Two of these rods keep the tool plate of an air cylinder from turning. Distances run from the rod's seat in the plate, with the unit retracted.

- The plate seat is 16 mm across and 1.5 mm deep. An M10 bolt comes through it, reaches 13.5 mm into the rod and clamps with 10 kN.
- A greased bronze sleeve, 16 H7 and 30 mm long, begins at 8.5 mm. Play must lie between 0.03 and 0.07 mm.
- The housing's rear face is at 96 mm. The rod may never pass it, though the end stop can give 1.5 mm.
- Travel is 50.5 mm outward, and the sleeve must stay filled throughout.
- Side load is 23.5 N, acting 66.5 mm ahead of the sleeve at full travel, with occasional knocks.
- Yearly need: 40,000.

Length is settled by the two ends of travel. At 94 mm the tail stays 2 mm inside the rear face, more than the stop can give. Fully out, it still reaches 5 mm past the sleeve.

I turn the ends from C45 bar and grind the diameter centreless to 15.92 mm. Hard chrome adds 0.02 mm per side for wear against bronze, bringing it to 15.96 mm, within e7. Polishing follows.

Bending is low: 23.5 × 66.5 / 402 = 3.9 MPa. The M10 thread is 17 mm deep, so the bolt cannot bottom before it clamps, and it leaves about 3 mm of wall. A 1 mm chamfer on the tail leads the rod into its sleeve. The plate end has only 0.3 mm, which keeps the clamped face broad.

The model, in CadQuery:

```python
"""Guide rod. z = 0 is the end in the plate. Drawn as ground, before the chrome."""

from math import radians, tan
import cadquery as cq

BODY_L = 87.5
PLATE_GAP = 7  # closes on a finger: the host machine guards it
GUIDE_D = 16
M10 = (10, 1.5, 8.5)
DRILL_POINT = 140
CHAMFER = 0.3
GUIDE_SEAT = 1.5  # each guide rod stands this deep in the plate, with the play to follow its sleeve until it is bolted
GUIDE_SHORT = 2  # the tails stay inside the rear mounting face while the bumper gives
GUIDE_X = -PLATE_GAP - GUIDE_SEAT
GUIDE_L = BODY_L - GUIDE_SHORT - GUIDE_X
GUIDE_PLAY, CHROME = 0.04, 0.02
GUIDE_GROUND_D = GUIDE_D - GUIDE_PLAY - 2 * CHROME
GUIDE_THREAD, GUIDE_DRILLED, GUIDE_TAIL_CHAMFER = 17, 19.5, 1  # M10


def point_length(d):
    return d / 2 / tan(radians(DRILL_POINT / 2))


def round_piece(points):
    """A round piece about Z, from its (radius, z) corners."""
    return cq.Workplane("XZ").polyline(points).close().revolve(360, (0, 0, 0), (0, 1, 0))


def tapped(thread, depth, drill_depth):
    """A blind tapped hole, up from z = 0, with its drill point and a 90 degree chamfer at its mouth."""
    thread_r, drill_r = thread[0] / 2, thread[2] / 2
    return round_piece([
        (0, 0),
        (thread_r + CHAMFER, 0),
        (thread_r, CHAMFER),
        (thread_r, depth),
        (drill_r, depth),
        (drill_r, drill_depth),
        (0, drill_depth + point_length(thread[2])),
    ])


r, tail = GUIDE_GROUND_D / 2, GUIDE_TAIL_CHAMFER
rod = round_piece([(0, 0), (r - CHAMFER, 0), (r, CHAMFER), (r, GUIDE_L - tail), (r - tail, GUIDE_L), (0, GUIDE_L)])

result = rod.cut(tapped(M10, GUIDE_THREAD, GUIDE_DRILLED))
```
